- Fixed drum between the base of a heavy robot arm and its slewing ring. Cables and hoses pass up the middle.
- Datum: the bottom face, on the swivel axis.
- Below: a cone whose top face spans radius 448 to 569. 16 M20 screws come up on radius 485, with two 16 mm dowels.
- Above, at 365 mm: the slewing ring, with 18 M20 on radius 395 and two dowels.
- The turning skirt above has its lower edge at 370 mm and reaches to radius 580, or 601 round the drive pinion, with one lug out to 680. The pinion's underside is at 373 mm and sweeps radius 426 to 576.
- A stop pin, 49.8 mm thick and 230 long, stands on radius 650. The lug strikes it at about 404 mm height with 55 kN.
- A bracket hangs under the ring's seat on two M12, 392 mm from the axis.
- Load: 11 t and a tilting moment of 120 kNm.
- Wet, dusty site. 12 a year.

The drum joins two bolt circles of different size, stays open in the middle and carries a stop. That is a natural casting, and at 12 a year a sand mould is the tooling that pays. Ductile iron takes the stop's blows.

The wall is about 20 mm thick at 578 mm mean radius. The tilting moment stresses it by only 6 MPa, so sound casting sets the thickness. Metal goes to the joints: 48 mm round the lower screws, and 55 mm under the ring, deep enough for M20 threads from above and M12 from below. The most loaded ring screw gains 4 x 120 kNm / (18 x 0.79 m) = 34 kN.

The stop pin stands on a 32 mm ledge and passes through a 50 mm hole in the outer flange. The flange thus holds it about 65 mm below the blow; the ledge alone would leave 195 mm. Sixteen ribs support the flange. Its top slopes down to 16 mm below the ring's seat, so the skirt and lug turn clear by at least 17 mm. The pinion passes 8 mm above the rim of the ring's seat.

The model, in FreeCAD:

```python
"""Swivel drum."""

import math
import FreeCAD as App
import Part
from FreeCAD import Vector

PITCH = {3: 0.5, 4: 0.7, 5: 0.8, 6: 1, 8: 1.25, 10: 1.5, 12: 1.75, 16: 2, 18: 1.5, 20: 2.5, 24: 3, 36: 4}  # ISO 261
CLEARANCE = {3: 3.4, 4: 4.5, 5: 5.5, 6: 6.6, 8: 9, 10: 11, 12: 13.5, 16: 17.5, 20: 22, 24: 26}  # ISO 273
DOWEL_D = 16
DOWEL_L = 50
RING_TOP = 2105  # the slewing ring's top, above the ground
PEDESTAL_TOP = 1310
CONE_H = 330
DRUM_R = 588
DRUM_FLANGE_R = 695
DRUM_RIBS = 16
RING_H = 100
DRUM_H = RING_TOP - RING_H - PEDESTAL_TOP - CONE_H
LEDGE_Z = (DRUM_H - 188, DRUM_H - 156)
STOP_ANGLE = -180 / DRUM_RIBS
STOP_R = 650
STOP_PIN_D = 50
STOP_PIN_L = 230
TORQUE_ARM_T = 12
DRUM_SEAT_T = 55
ORIGIN = Vector(0, 0, 0)
UP = Vector(0, 0, 1)
AHEAD = Vector(1, 0, 0)


def polar(r, angle):
    return r * math.cos(math.radians(angle)), r * math.sin(math.radians(angle))


def ring_of(r, count, start=0.0):
    return [polar(r, start + 360 * k / count) for k in range(count)]


def both(half):
    return -half, half


def outline(points):
    """A face through corners (x, y), or (x, y, radius) where they are rounded."""
    corners = [Vector(point[0], point[1], 0) for point in points]
    count = len(points)
    starts, ends, arcs = [], [], []
    for i, corner in enumerate(corners):
        if len(points[i]) == 2:
            starts.append(corner)
            ends.append(corner)
            arcs.append(None)
            continue
        radius = points[i][2]
        back = (corners[i - 1] - corner).normalize()
        ahead = (corners[(i + 1) % count] - corner).normalize()
        half = back.getAngle(ahead) / 2
        reach = radius / math.tan(half)
        start, end = corner + back * reach, corner + ahead * reach
        middle = corner + (back + ahead).normalize() * (radius / math.sin(half) - radius)
        starts.append(start)
        ends.append(end)
        arcs.append(Part.Arc(start, middle, end).toShape())
    edges = []
    for i in range(count):
        if arcs[i]:
            edges.append(arcs[i])
        edges.append(Part.LineSegment(ends[i], starts[(i + 1) % count]).toShape())
    return Part.Face(Part.Wire(edges))


def upright(face, z0, z1):
    """Extrudes a face in (x, y) from z0 to z1."""
    return face.translated(Vector(0, 0, z0)).extrude(Vector(0, 0, z1 - z0))


def turned(profile):
    """Revolves corners (r, z) about the z axis."""
    return outline(profile).rotated(ORIGIN, AHEAD, 90).revolve(ORIGIN, UP, 360)


def bores(part, profile, points):
    """Cuts a hole of steps (d, z0, z1) at each point (x, y)."""
    for d, z0, z1 in profile:
        part = part.cut([Part.makeCylinder(d / 2, abs(z1 - z0), Vector(x, y, min(z0, z1))) for x, y in points])
    return part


def tapped_holes(part, d, length, grip, points, z, way):
    """Blind, from z up (way 1) or down (way -1), with the tap drill three pitches deeper than the thread. grip: what the screws pass through."""
    pitch = PITCH[d]
    end = z + way * (length - grip + 2 * pitch)
    return bores(part, [(d, z, end), (round(d - pitch, 1), end, end + way * 3 * pitch)], points)


def dowel_holes(part, points, z):
    """z is the middle of the dowels."""
    low, high = both(DOWEL_L / 2 + 2)
    return bores(part, [(DOWEL_D, z + low, z + high)], points)


STOP_PIN = polar(STOP_R, STOP_ANGLE)


def swivel_drum_casting():
    under = DRUM_H - 38
    drum = turned([
        (455, 0), (DRUM_R - 3, 0), (DRUM_R - 3, 10), (DRUM_R + 3, under - 2, 10), (DRUM_FLANGE_R, under), (DRUM_FLANGE_R - 1, under + 22, 6), (432, DRUM_H - 8),
        (432, DRUM_H), (355, DRUM_H), (355, DRUM_H - DRUM_SEAT_T), (440, DRUM_H - DRUM_SEAT_T), (470, DRUM_H - 42), (DRUM_R - 18, DRUM_H - 48, 25), (DRUM_R - 22, 50, 20), (455, 48)])
    rib = outline([(DRUM_R - 5, under - 125), (DRUM_R + 20, under - 120), (DRUM_FLANGE_R - 8, under - 12), (DRUM_FLANGE_R - 8, under + 5), (DRUM_R - 5, under + 5)])
    rib = upright(rib, -10, 10).rotated(ORIGIN, AHEAD, 90)
    ribs = [rib.rotated(ORIGIN, UP, 360 * k / DRUM_RIBS) for k in range(DRUM_RIBS)]
    x0, x1 = DRUM_R - 5, DRUM_FLANGE_R - 15
    ledge = outline([(x0, -105, 12), (x1, -105, 12), (x1, 105, 12), (x0, 105, 12)])
    ledge = upright(ledge, *LEDGE_Z).rotated(ORIGIN, UP, STOP_ANGLE)  # the stop pin stands on this ledge
    return drum.multiFuse(ribs + [ledge]).removeSplitter()


def make_swivel_drum():
    part = swivel_drum_casting()
    part = tapped_holes(part, 20, 70, 40, ring_of(485, 16, 11.25), 0, 1)
    part = tapped_holes(part, 20, 90, 58, ring_of(395, 18), DRUM_H, -1)
    part = tapped_holes(part, 12, 35, TORQUE_ARM_T, [(x, 392) for x in both(35)], DRUM_H - DRUM_SEAT_T, 1)  # the torque arm, under the ring's seat
    part = dowel_holes(part, ring_of(485, 2), 0)
    part = dowel_holes(part, ring_of(395, 2, 10), DRUM_H)
    part = bores(part, [(STOP_PIN_D, LEDGE_Z[1] + 50, LEDGE_Z[1] + STOP_PIN_L)], [STOP_PIN])
    return bores(part, [(CLEARANCE[20], *LEDGE_Z)], [STOP_PIN])


result = make_swivel_drum()
Part.show(result)
```
